A grease port at the end of a rail carriage has to be shut against 5 bar of grease and against coolant, and be opened again with a hexagon key.

Measured along the port's axis from the plastic end cap's outer face, in mm:
- Thread: M6 × 0.75, through the 10.2 thick cap.
- Steel closes the thread's inner end. The last 0.8 before it is a grease duct and must stay open.
- Seat: a soft ring at 1.2 above the face, 0.6 thick on steel, with a 6.8 hole.
- Room: a notch 10 wide round the seat; nothing beyond 4.5 above the face.
- Surroundings: oil and coolant mist.

One per carriage, 200,000 a year.

Grease can creep along the thread as far as the soft ring, so 5 bar acts over the ring's 6.8 mm hole. That pushes with only about 18 N, so sealing matters more than strength. A domed head 8.5 mm across overlaps the soft ring by 0.85 mm all round and presses on it; 0.12 mm of squeeze is a fifth of its thickness. The head clears the notch by 0.75 mm a side, and at 2.7 mm high it stays within the room.

The shank is 10 mm long. Its tip stops about 1.3 mm short of the steel, so the duct stays open, and most of the cap's thickness still carries thread, which suits plastic.

A 3 mm hexagon socket, 2.3 mm deep, ends inside the head and does not weaken the shank. A cone at its mouth leads the key in.

Cold-heading steel C10C is headed from wire, thread rolled and blackened, which wastes little metal at this number.

The model, in CadQuery:

```python
"""Port plug. z = 0 is the underside of the head, 1.08 above the cap's outer face once fitted; +z points outward."""

import math

import cadquery as cq

PORT_D = 6
PLUG_HEAD_D, PLUG_HEAD_H, PLUG_TOP_D, PLUG_RIM_H = 8.5, 2.7, 5, 0.7
PLUG_L = 10
PLUG_TIP = 0.5
SOCKET_AF, SOCKET_DEPTH, SOCKET_MOUTH_D, SOCKET_LEAD = 3, 2.3, 4.4, 0.8

plug = (
    cq.Workplane("XZ")
    .moveTo(PLUG_TOP_D / 2, PLUG_HEAD_H)
    .lineTo(0, PLUG_HEAD_H)
    .lineTo(0, -PLUG_L)
    .lineTo(PORT_D / 2 - PLUG_TIP, -PLUG_L)
    .lineTo(PORT_D / 2, PLUG_TIP - PLUG_L)
    .lineTo(PORT_D / 2, 0)
    .lineTo(PLUG_HEAD_D / 2, 0)
    .lineTo(PLUG_HEAD_D / 2, PLUG_RIM_H)
    .radiusArc((PLUG_TOP_D / 2, PLUG_HEAD_H), -PLUG_HEAD_D / 2)
    .close()
    .revolve(360, (0, 0), (0, 1))
)

socket = (
    cq.Workplane("XY", origin=(0, 0, PLUG_HEAD_H))
    .polygon(6, SOCKET_AF / math.cos(math.pi / 6))
    .extrude(-SOCKET_DEPTH)
)

socket_mouth = (
    cq.Workplane("XZ", origin=(0, 0, PLUG_HEAD_H))
    .polyline([
        (0, 0),
        (0, -SOCKET_LEAD),
        (SOCKET_MOUTH_D / 2 - SOCKET_LEAD, -SOCKET_LEAD),
        (SOCKET_MOUTH_D / 2, 0),
    ])
    .close()
    .revolve(360, (0, 0), (0, 1))
)

result = plug.cut(socket).cut(socket_mouth)
```
